The last joint of a robot's thumb needs its end piece, the one that two fingers close against in a pinch of up to 15 N; 200 are made a year. From the joint's axis (y along it, z toward the thumb's root, mm), the thumb ends in a tongue at y −4.2 to 0 with a 10 mm round end, and a grooved pin of 2 × 14 joins the two, ridged over half its length. Above the tongue the thumb's wider body ends 6.5 mm from the axis, and the end piece has to turn past it. A link beside the thumb, running outside y = 7.25, turns on a shoulder screw with M2 thread at x −2.76, z 2.31. Two rubber pads of 9 × 10 have to find flat seats, one facing away from the root and one on the +x side, within 25 mm of the joint.

A fork round the tongue carries the pinch on both sides of the joint. Its slot leaves 0.25 mm beside the tongue on each side. The two cheeks differ: one is 3 mm thick, the other 7 mm. The thick one takes the ridged half of the pin, which grips there while the smooth half turns in the tongue. It also has room for the link screw's thread, 5.4 mm deep, without breaking into the slot.

The piece ends 19 mm from the joint in a flat face. Its sides taper by only 0.5 mm, and the edges there are rounded by just 1 mm, so 9 mm stays flat for the end pad. The side pad fits between the slot, which stops at 7 mm, and the rounded edge.

I mill it from 7075-T6: the outline from one side, the pin holes from both, and the slot from the end. Then it is tumbled, since people touch it, and anodised.

The part in OpenSCAD (millimetres):

```openscad
// Thumb tip. Short, with a flat end: the fingers' pads close on the pad there.

$fn = 96;
eps = 0.01;

PITCH = 0.4;    // of the M2 thread
REAMED = 0.02;  // the pin's hole over the diameter of its smooth half

FINGER_MOTOR = [6, 5, 36];
FINGER_HALF = 7.5;
FINGER_PIN = 2;
FINGER_PLAY = 0.25;
TONGUE = [-4.2, 0];
CHEEK_Y = [5.25, 7.25];
THUMB_TIP = 19;
THUMB_TAPER = 0.5;
THUMB_ROCKER = [3.6, 140];

length = THUMB_TIP;
taper = THUMB_TAPER;
blend = 1;
rocker = THUMB_ROCKER;

r = FINGER_MOTOR[0];
face = CHEEK_Y[1];

function polar(radius, angle) = [radius * cos(angle), radius * sin(angle)];

// A box between two values on each axis.
module block(x, y, z) {
    translate([x[0], y[0], z[0]])
        cube([x[1] - x[0], y[1] - y[0], z[1] - z[0]]);
}

// Extrudes an (x, z) outline from the face towards -y.
module from_face(depth) {
    translate([0, face, 0])
        rotate([90, 0, 0])
            linear_extrude(depth)
                children();
}

// A hole that goes into the face at (x, z).
module hole(d, depth, point = [0, 0]) {
    translate([point[0], face + eps, point[1]])
        rotate([90, 0, 0])
            cylinder(d = d, h = depth + eps);
}

module tapped(d, point) {
    hole(d, 2 * d + 3.5 * PITCH, point);
}

// The tapered finger, with its two end corners rounded.
module finger_outline() {
    corner = 90 + atan(taper / length);
    x = r - taper - blend / tan(corner / 2);
    hull() {
        polygon([[-r, 0], [r, 0], [0, -length]]);
        for (side = [-1, 1])
            translate([side * x, -length + blend])
                circle(blend);
    }
}

difference() {
    from_face(FINGER_HALF + face)
        union() {
            finger_outline();
            circle(r);
        }
    block([-r - eps, r + eps],
          [TONGUE[0] - FINGER_PLAY, TONGUE[1] + FINGER_PLAY],
          [-r - 1, r + eps]);
    hole(FINGER_PIN + REAMED, FINGER_HALF + face + eps);
    tapped(2, polar(rocker[0], rocker[1]));
}
```
